The collar carries a powered artificial hand on its wrist plug. 100 a year.

Datum: centre of the front face; x forward, y toward the thumb, z out of the hand's back.
- Wrist plug: 41.96 mm in diameter, front at x = −12.5, joint at x = −22. Four radial M3 threads at x = −15.5, at 80°, 170°, 260° and 350° from z toward y. Leads need 3 mm free before it.
- Hand frame on the front face: M3 threads at (y, z) = (−6.5, −5.3), (−15.7, −5.3), (−6.5, −14.5); 2 mm dowels at (−11.1, −3.4), (−6.5, −9.9). It brings 8.5 N m of bending.
- Thumb's pin: 7 mm, at (12, −12), seated 8 mm deep, pulled by an M3 screw from behind; 6.3 N m.
- A 5.45 mm plunger circles that pin at 7.3 mm radius, from (4.7, −12.3) to (10.5, −4.9). Its body reaches 1.5 mm behind the face; its cone runs on a 1.2 mm hardened plate and drops 0.7 mm into it at both ends. Its travel must be stopped.
- 3 mm position switch at (15.6, −6); 12 mm lead bush at (1.5, 9).
- Hand covers centre on this part.

Two bending loads meet in one face, so the collar is a thick plate with a rim, turned from 6061-T6 and then milled.

The plate is 9.5 mm: 8 mm for the thumb pin's seat and 1.5 mm of floor for its screw to pull on. In that seat 6.3 N m presses with about 6 × 6,300 / (7 × 8²) = 84 MPa, well inside the alloy's strength. The frame's screws sit in counterbores 4.7 mm deep, which leaves 4.8 mm under their heads.

An arc slot 5.6 mm wide and 2.8 mm deep holds the hardened plate. The plunger runs in the upper 1.6 mm, and the slot's round ends stop the thumb, so no separate stop is needed. One millimetre of wall remains between slot and pin, too thin to count on for the pin's load. Toward the slot, only the 5.2 mm of seat below it then bear: 6 × 6,300 / (7 × 5.2²) = 200 MPa, still under the alloy's yield of about 275 MPa.

Behind the plate, the bore steps from 40.4 to 42 mm. The plug rests on that step and keeps 3 mm for leads. The rim is 3 mm thick for the countersunk screws. A 44.4 mm spigot, 3.5 mm long, centres the covers.

CAD program (build123d, mm):

```python
"""Collar."""

import math
from build123d import *

ADD = Mode.ADD
CUT = Mode.SUBTRACT
X = Vector(1, 0, 0)
Z = Vector(0, 0, 1)
PIN = 2
PIN_PLAY = 0.05
LEAD_IN = 0.3
DOWEL_DEPTH = 3.5
SWING_AT, SWING_START, SWING_RANGE = (12, -12), 18, 80
DETENT_AT = (7.3, 160)
DETENT_PLATE = 1.2
STOP_SLOT = (5.6, 1.6)
SWING_BORE = 7
SWING_SEAT = 8
MAGNET_AT = (7, 203)
HALL_HOLE = 3.05
WRIST_D, SPIGOT_D, SPIGOT_X, COLLAR_END, COLLAR_PLATE, COLLAR_BORE = 48, 44.4, -3.5, -22, 9.5, 42
PLUG_X, COLLAR_STEP_D = -12.5, 40.4  # the wrist plug lies on a step, and leads and screw heads in the gap before it
PLUG_SCREW_X = -15.5
TAB_ANGLES = (80, 170, 260, 350)
CABLE_HOLE = (1.5, 9, 12)
FOOT_SCREWS, FOOT_DOWELS = ((-6.5, -5.3), (-15.7, -5.3), (-6.5, -14.5)), ((-11.1, -3.4), (-6.5, -9.9))


def polar(radius, angle):
    return Vector(radius * math.cos(math.radians(angle)), radius * math.sin(math.radians(angle)))


def bearing_of(v):
    return math.degrees(math.atan2(v.Y, v.X))


def belt(*wheels):
    """The face inside a line that runs anticlockwise round circles (x, y, radius): negative for a hollow, left out for a corner."""
    wheels = [(Vector(w[0], w[1]), w[2] if len(w) > 2 else 0) for w in wheels]
    runs, edges = [], []
    for (a, ra), (b, rb) in zip(wheels, wheels[1:] + wheels[:1]):
        way = polar(1, bearing_of(b - a) - math.degrees(math.asin((rb - ra) / (b - a).length)))
        runs.append((a + way.cross(Z) * ra, b + way.cross(Z) * rb, way, rb))
    for (start, end, way, radius), following in zip(runs, runs[1:] + runs[:1]):
        edges.append(Edge.make_line(start, end))
        if radius:
            edges.append(Edge.make_tangent_arc(end, way, following[0]))
    return Face(Wire(edges))


def outline(*corners):
    """The face inside corners (x, y) or (x, y, radius)."""
    spots, wheels = [Vector(c[0], c[1]) for c in corners], []
    for k, corner in enumerate(corners):
        radius = corner[2] if len(corner) > 2 else 0
        back, on = (spots[k - 1] - spots[k]).normalized(), (spots[(k + 1) % len(spots)] - spots[k]).normalized()
        centre = spots[k] + (back + on) * (radius / abs(back.cross(on).Z)) if radius else spots[k]
        wheels.append((centre.X, centre.Y, math.copysign(radius, on.cross(back).Z)))
    return belt(*wheels)


def lengthwise(face, x0, x1, mode=ADD, at=Pos()):
    """Extrudes an end view (y, z) from x0 to x1."""
    extrude(at * (Plane.YZ.offset(x0) * face), x1 - x0, dir=Plane(at).x_dir, mode=mode)


def turned(profile, mode=ADD, at=Pos()):
    """Revolves a profile of (x, diameter) about x."""
    revolve(at * outline(*((x, d / 2) for x, d in profile)), Axis(at.position, Plane(at).x_dir), mode=mode)


def hole(at, way, d, depth, lead=0.0):
    """A round hole from a point, with a lead-in of 45 degrees."""
    mouth = [(0, d + 2 * lead), (lead, d)] if lead else [(0, d)]
    turned([(0, 0), *mouth, (depth, d), (depth, 0)], CUT, Plane(at, z_dir=way).location * Rot(Y=-90))


def reamed(at, way, d, depth, lead=0.0):
    """A blind reamed hole, with the end of its drilled pilot."""
    hole(at, way, d, depth, lead)
    hole(at, way, d - 0.15, depth + 0.5)


def swung(radius, angle):
    """The point (y, z) of the hand at a radius from the swing axis, so many degrees below the palm's plane."""
    return tuple(Vector(SWING_AT) + polar(radius, -angle))[:2]


HALL_AT = swung(MAGNET_AT[0], MAGNET_AT[1] + SWING_START + SWING_RANGE)


def round_x(x, angle, radius):
    """The place on a round body along x, with z pointing outward."""
    return Pos(X=x) * Rot(X=-angle) * Pos(Z=radius)


PLATE_X = -STOP_SLOT[1]


def detent_arc(width):
    """The arc along which the plunger runs from one seat to the other."""
    track, first, r = DETENT_AT[0], DETENT_AT[1] + SWING_START, width / 2
    at = lambda radius, angle: Vector(swung(radius, angle))
    end = lambda angle, way: at(track, angle) + polar(r, -angle - 90 * way)
    last, middle, inner, outer = first + SWING_RANGE, first + SWING_RANGE / 2, track - r, track + r
    return Face(Wire([Edge.make_three_point_arc(at(outer, first), at(outer, middle), at(outer, last)), Edge.make_three_point_arc(at(outer, last), end(last, 1), at(inner, last)),
                      Edge.make_three_point_arc(at(inner, last), at(inner, middle), at(inner, first)), Edge.make_three_point_arc(at(inner, first), end(first, -1), at(outer, first))]))


COLLAR_OUTSIDE = [(0, SPIGOT_D - 0.8), (-0.4, SPIGOT_D), (SPIGOT_X, SPIGOT_D), (SPIGOT_X, WRIST_D - 1.6), (SPIGOT_X - 0.8, WRIST_D), (COLLAR_END + 0.5, WRIST_D), (COLLAR_END, WRIST_D - 1)]
COLLAR_INSIDE = [(COLLAR_END, COLLAR_BORE + 1), (COLLAR_END + 0.5, COLLAR_BORE), (PLUG_X, COLLAR_BORE), (PLUG_X, COLLAR_STEP_D), (-COLLAR_PLATE, COLLAR_STEP_D)]
SINK = 0.15
FOOT_COUNTERBORE = 4.7
SINK_D = 6.72 + 2 * SINK


def countersunk(x, angle):
    """A radial hole in the wrist's wall for an ISO 10642 M3 screw."""
    turned([(0, 0), (0, SINK_D), ((SINK_D - 3.4) / 2, 3.4), (4, 3.4), (4, 0)], CUT, round_x(x, angle, WRIST_D / 2) * Rot(Y=90))


with BuildPart() as collar:
    turned([(0, 0), *COLLAR_OUTSIDE, *COLLAR_INSIDE, (-COLLAR_PLATE, 0)])
    hole((0, *SWING_AT), -X, SWING_BORE, SWING_SEAT, LEAD_IN)
    hole((0, *SWING_AT), -X, 3.2, COLLAR_PLATE)
    for spot in FOOT_DOWELS:
        reamed((0, *spot), -X, PIN + PIN_PLAY, DOWEL_DEPTH, LEAD_IN)
    hole((0, *HALL_AT), -X, HALL_HOLE, COLLAR_PLATE)
    hole((0, *CABLE_HOLE[:2]), -X, CABLE_HOLE[2], COLLAR_PLATE, LEAD_IN)
    lengthwise(detent_arc(STOP_SLOT[0]), PLATE_X - DETENT_PLATE, 0, CUT)
    for spot in FOOT_SCREWS:
        hole((0, *spot), -X, 3.4, COLLAR_PLATE)
        hole((-COLLAR_PLATE, *spot), X, 6, FOOT_COUNTERBORE)
    for angle in TAB_ANGLES:
        countersunk(PLUG_SCREW_X, angle)

result = collar.part
```
